This 550 mm long frame of a ball screw stage is bolted flat to a bed by M6 screws from above or below, and takes 3,840 N lengthwise among dry chips. From underside, centre plane and motor end, two 15 mm rails, 440 long, stand at height 20, x ±42, from y 92, with M4 holes from y 127 at 60 pitch; screw supports on the same level need M5 at x ±41.5 (y 71.5, 83.5, 542) and 6 mm dowels at x ±34 (y 77.5, 542), and end plates need M6 at (±49.5, 72.5) and M4 at (±35, 6.5), the motor's with 4 mm pins at (±47.47, 22). A carriage passes outside x ±56.5, over 79 and down to 59.5, and its slide inside x ±61 up to 53 and ±44 above; each side takes M3 switch nuts and a 15 mm snap-in strip centred at 34.5; 1,000 are needed yearly.

At 1,000 a year, a constant section this long pays for its own die, so the base is extruded in 6063-T6. The die leaves stock on the rail seats. They are milled together with their shoulders, dowel holes and the ends, so rails and screw share one datum.

The shoulders stand 3 high at x ±49.5. The right one steps back 0.5 along its rail, which can then follow the left rail instead of fighting it. M4 and M5 threads run through 9 mm seat plates and are cut from below, through holes in the sole. The dowels sit at x ±34, where the metal under the seat is solid.

Outside, a 3 mm upstand rises to 77.5, which leaves the carriage 1.5 above and beside it. Its bead holds the M6 screw port. Eight floor holes take bed screws from above; two T-slots take M6 nuts from below, dropped in through 12 mm windows.

The model, in CadQuery:

```python
"""Base."""

import math
import cadquery as cq

PITCH = {3: 0.5, 4: 0.7, 5: 0.8, 6: 1.0}
CLEARANCE = {4: 4.5, 5: 5.5, 6: 6.6}
COUNTERBORE = {4: (8, 4.5), 6: (11, 6.5)}  # diameter, depth
DRILL_POINT = 140
MOUTH = 0.3  # chamfer at tapped and reamed holes
CHIP_ROOM = 0.6  # under a reamer
DOWEL_PRESS = 0.01
BASE_LEN = 550
MOTOR_PLATE_T = 16
BASE_Y = MOTOR_PLATE_T
FAR_Y = BASE_Y + BASE_LEN
FOOT_X, SIDE_X, SIDE_STEP_Z = 75, 74.5, 26
LEDGE_Z, UPSTAND_X, UPSTAND_Z, BEAD_X, WALL = 57.5, 55, 77.5, 46, 3
BASE_PORT, PORT_SLIT = (49.5, 72.5), 2.5  # M6 screw port in the upstand's bead, open to the inside, with 2.5 of wall behind its thread
FLOOR_Z, FLOOR_RELIEF_X, RELIEF = 8, 11, 1
SEAT_Z, SEAT_X, SHOULDER_Z = 20, 25, 23  # the seats reach 1.5 diameters past the supports' dowels
SHOULDER_RELIEF, RELIEF_RUN_OUT_R = 0.5, 20  # the right shoulder stands back along its rail, which finds its place from the left one
ROOM_X = 63
STRIP_Z = 34.5
STRIP_W = 15
STRIP_T = 1.2
STRIP_THROAT, STRIP_LIP_X, STRIP_ROOM, STRIP_ROOM_X = 8, 68, 12, 65.5
SENSOR_SLOT_Z, SENSOR_SLOT_MOUTH = 10.3, 3.4
SENSOR_SLOT_W, SENSOR_SLOT_X = 5.8, (73, 70.2)  # takes ISO 4032 M3 nuts and keeps them from turning
FOOT_SLOT_X, FOOT_SLOT_MOUTH, FOOT_SLOT_W, FOOT_SLOT_Z = 58, 6.6, 10.6, (3, 8.5)  # takes ISO 4032 M6 nuts
WINDOW_D, WINDOW_DEPTH, WINDOW_SPAN = 12, 3.5, 510  # the nuts drop into the foot slots here
SEAT_PLATE_T, SOLE_HOLE_DEPTH = 9, 5.5  # the seats' threads are cut from below, through holes in the sole and the void above it
BASE_VOIDS = [(38.5, 49.5, 4, SEAT_Z - SEAT_PLATE_T), (53, 64, 12, 19.5)]  # x from, to, z from, to
BASE_LOW_SCREW = (35, 6.5)
MOUNT_X, MOUNT_PITCH, MOUNT_ROWS, MOUNT_SPOT = 17, 100, 4, 1.5  # M6 holes in the floor
PORT_THREAD, LOW_THREAD = 26, 14
RAIL_X, RAIL_W, RAIL_FIRST, RAIL_PITCH = 42, 15, 35, 60
RAIL_LEN = 440
RAIL_Y = 108
RAIL_HOLES = 7
SHOULDER_X = RAIL_X + RAIL_W / 2
FIXED_Y, FIXED_T, FLOATING_T = 81, 25, 16
FOOT_SCREW_X, FOOT_SCREW_PITCH = 41.5, 12
FOOT_DOWEL_X = 34
FOOT_DOWEL_D = 6
FOOT_DOWEL_DEPTH = 8
FLOATING_Y = FAR_Y - FLOATING_T


def both(*points):
    """Each point and its mirror image in x."""
    return [(side * x, v) for x, v in points for side in (-1, 1)]


def row(middle, pitch, count):
    return [middle + pitch * (k - (count - 1) / 2) for k in range(count)]


def under_supports(fixed, floating):
    """Where points of the two supports' feet lie on the base."""
    return [(x, FIXED_Y - BASE_Y + y) for x, y in fixed] + [(x, FLOATING_Y - BASE_Y + y) for x, y in floating]


RAIL_HOLES_Y = [RAIL_FIRST + k * RAIL_PITCH for k in range(RAIL_HOLES)]
RAIL_SCREWS = both(*[(RAIL_X, RAIL_Y - BASE_Y + y) for y in RAIL_HOLES_Y])
FIXED_FEET = both(*[(FOOT_SCREW_X, y) for y in row(FIXED_T / 2, FOOT_SCREW_PITCH, 2)])
FLOATING_FEET = both((FOOT_SCREW_X, FLOATING_T / 2))
FIXED_DOWELS, FLOATING_DOWELS = both((FOOT_DOWEL_X, FIXED_T / 2)), both((FOOT_DOWEL_X, FLOATING_T / 2))
FOOT_SCREWS, FOOT_DOWELS = under_supports(FIXED_FEET, FLOATING_FEET), under_supports(FIXED_DOWELS, FLOATING_DOWELS)
MOUNT_HOLES = both(*[(MOUNT_X, y) for y in row(BASE_LEN / 2, MOUNT_PITCH, MOUNT_ROWS)])
WINDOWS = both(*[(FOOT_SLOT_X, y) for y in row(BASE_LEN / 2, WINDOW_SPAN, 2)])
RELIEF_Y = (RAIL_Y - BASE_Y, RAIL_Y - BASE_Y + RAIL_LEN)


def facing_motor(y):
    return cq.Plane(origin=(0, y, 0), xDir=(1, 0, 0), normal=(0, -1, 0))


def facing_far(y):
    return cq.Plane(origin=(0, y, 0), xDir=(-1, 0, 0), normal=(0, 1, 0))


def facing_up(z, y=0):
    return cq.Plane(origin=(0, y, z), xDir=(1, 0, 0), normal=(0, 0, 1))


def outline(corners):
    """A sketch through the corners (x, y, radius)."""
    points = [corner[:2] for corner in corners]
    sketch = cq.Sketch().polygon(points + points[:1])
    for radius in sorted({corner[2] for corner in corners} - {0}):
        places = {(round(x, 3), round(y, 3)) for x, y, r in corners if r == radius}
        sketch = sketch.reset().vertices().filter(lambda v: (round(v.X, 3), round(v.Y, 3)) in places).fillet(radius)
    return sketch.reset()


def symmetric(half):
    """A sketch from the corners of its right half, listed from bottom to top."""
    return outline(half + [(-x, y, radius) for x, y, radius in reversed(half)])


def turned(points):
    """A solid of revolution about z through the points (diameter, z)."""
    return cq.Workplane("XZ").polyline([(d / 2, z) for d, z in points]).close().revolve(360, (0, 0, 0), (0, 1, 0))


def drill_tip(d):
    return d / 2 / math.tan(math.radians(DRILL_POINT / 2))


def tap_drill_depth(size, thread):
    return thread + 3 * PITCH[size]


def tapped(size, thread):
    core, deep = size - PITCH[size], tap_drill_depth(size, thread)
    return turned([(0, 0), (size + 2 * MOUTH, 0), (size, -MOUTH), (size, -thread), (core, -thread), (core, -deep), (0, -deep - drill_tip(core))])


def plain(d, depth, mouth=MOUTH):
    return turned([(0, 0), (d + 2 * mouth, 0), (d, -mouth), (d, -depth), (0, -depth)])


def dowel_hole(d, depth):
    drilled = round(d, 1) - 0.2
    return turned([(0, 0), (d + 2 * MOUTH, 0), (d, -MOUTH), (d, -depth), (drilled, -depth), (drilled, -depth - CHIP_ROOM), (0, -depth - CHIP_ROOM - drill_tip(drilled))])


def bored(d, depth, points):
    """Bores from the underside, at each of the points."""
    return cq.Workplane("XY").pushPoints(points).circle(d / 2).extrude(depth)


def holes(hole, face, points):
    """The hole at each point of the face."""
    return cq.Workplane(face).pushPoints(points).eachpoint(lambda loc: hole.val().moved(loc), useLocalCoordinates=True)


def base_section(stock=0):
    """The base's extrusion; stock is what the die leaves on the rail seats and their shoulders."""
    port_x, port_z = BASE_PORT
    lip, roof = FOOT_SLOT_Z
    near, far = FOOT_SLOT_X - FOOT_SLOT_MOUTH / 2, FOOT_SLOT_X + FOOT_SLOT_MOUTH / 2
    left, right = FOOT_SLOT_X - FOOT_SLOT_W / 2, FOOT_SLOT_X + FOOT_SLOT_W / 2
    underside = [(FLOOR_RELIEF_X, RELIEF, 0), (FLOOR_RELIEF_X + RELIEF, 0, 0),
                 (near, 0, 0.4), (near, lip, 0.4), (left, lip, 0.4), (left, roof, 0.4),
                 (right, roof, 0.4), (right, lip, 0.4), (far, lip, 0.4), (far, 0, 0.4), (FOOT_X, 0, 1)]
    sensor = [(FOOT_X, SENSOR_SLOT_MOUTH / 2, 0.4), (SENSOR_SLOT_X[0], SENSOR_SLOT_MOUTH / 2, 0.4), (SENSOR_SLOT_X[0], SENSOR_SLOT_W / 2, 0.4), (SENSOR_SLOT_X[1], SENSOR_SLOT_W / 2, 0.4)]
    strip = [(SIDE_X, STRIP_W / 2, 0), (SIDE_X - STRIP_T, STRIP_W / 2, 0), (SIDE_X - STRIP_T, STRIP_THROAT / 2, 0.4), (STRIP_LIP_X, STRIP_THROAT / 2, 0),
             (STRIP_LIP_X, STRIP_ROOM / 2, 0.4), (STRIP_ROOM_X, STRIP_ROOM / 2, 0.4)]

    def slot(z, flank):
        return [(x, z - w, r) for x, w, r in flank] + [(x, z + w, r) for x, w, r in reversed(flank)]

    side = [*slot(SENSOR_SLOT_Z, sensor), (FOOT_X, SIDE_STEP_Z - 0.5, 0), (SIDE_X, SIDE_STEP_Z, 0), *slot(STRIP_Z, strip)]
    top = [(SIDE_X, LEDGE_Z, 4), (UPSTAND_X, LEDGE_Z, 1.5), (UPSTAND_X, UPSTAND_Z, 1), (BEAD_X, UPSTAND_Z, 0.5)]
    shelf_z = STRIP_Z + STRIP_ROOM / 2 + WALL
    inside = [(BEAD_X, port_z - 4.5, 0.5), (UPSTAND_X - WALL, port_z - 6, 1), (UPSTAND_X - WALL, LEDGE_Z - WALL, 1),
              (SIDE_X - WALL, LEDGE_Z - WALL, 1), (SIDE_X - WALL, shelf_z, 1), (ROOM_X, shelf_z, 1), (ROOM_X, SHOULDER_Z, 2),
              (SHOULDER_X - stock, SHOULDER_Z, 0), (SHOULDER_X - stock, SEAT_Z + stock, 0), (SEAT_X, SEAT_Z + stock, 0), (SEAT_X, FLOOR_Z, 2)]
    body = cq.Workplane("XZ").placeSketch(symmetric(underside + side + top + inside)).extrude(-BASE_LEN)
    for x0, x1, z0, z1 in BASE_VOIDS:
        body = body.cut(
            cq.Workplane("XZ")
            .pushPoints(both(((x0 + x1) / 2, (z0 + z1) / 2)))
            .rect(x1 - x0, z1 - z0)
            .extrude(-BASE_LEN)
            .edges("|Y")
            .fillet(1)
        )
    body = body.cut(cq.Workplane("XZ").pushPoints(both(BASE_PORT)).circle((6 - PITCH[6]) / 2).extrude(-BASE_LEN))
    return body.cut(cq.Workplane("XZ").pushPoints(both((port_x - 3, port_z))).rect(4, PORT_SLIT).extrude(-BASE_LEN))


base = base_section()
base = base.cut(
    cq.Workplane(facing_up(SEAT_Z, sum(RELIEF_Y) / 2))
    .center(SHOULDER_X + SHOULDER_RELIEF - RELIEF_RUN_OUT_R, 0)
    .slot2D(RAIL_LEN + 2 * RELIEF_RUN_OUT_R, 2 * RELIEF_RUN_OUT_R, 90)
    .extrude(SHOULDER_Z - SEAT_Z + 1)
)
for size, points in ((4, RAIL_SCREWS), (5, FOOT_SCREWS)):
    base = base.cut(bored(CLEARANCE[size], SOLE_HOLE_DEPTH, points))
    base = base.cut(bored(size, SEAT_Z + 1, points))
base = base.cut(bored(WINDOW_D, WINDOW_DEPTH, WINDOWS))
base = (
    base.copyWorkplane(cq.Workplane(facing_up(FLOOR_Z)))
    .pushPoints(MOUNT_HOLES)
    .cboreHole(CLEARANCE[6], COUNTERBORE[6][0], MOUNT_SPOT, FLOOR_Z)
)
for end in (facing_motor(0), facing_far(BASE_LEN)):
    base = base.cut(holes(plain(6, PORT_THREAD), end, both(BASE_PORT)))
    base = base.cut(holes(tapped(4, LOW_THREAD), end, both(BASE_LOW_SCREW)))
base = base.cut(holes(dowel_hole(FOOT_DOWEL_D - DOWEL_PRESS, FOOT_DOWEL_DEPTH), facing_up(SEAT_Z), FOOT_DOWELS))

result = base
```
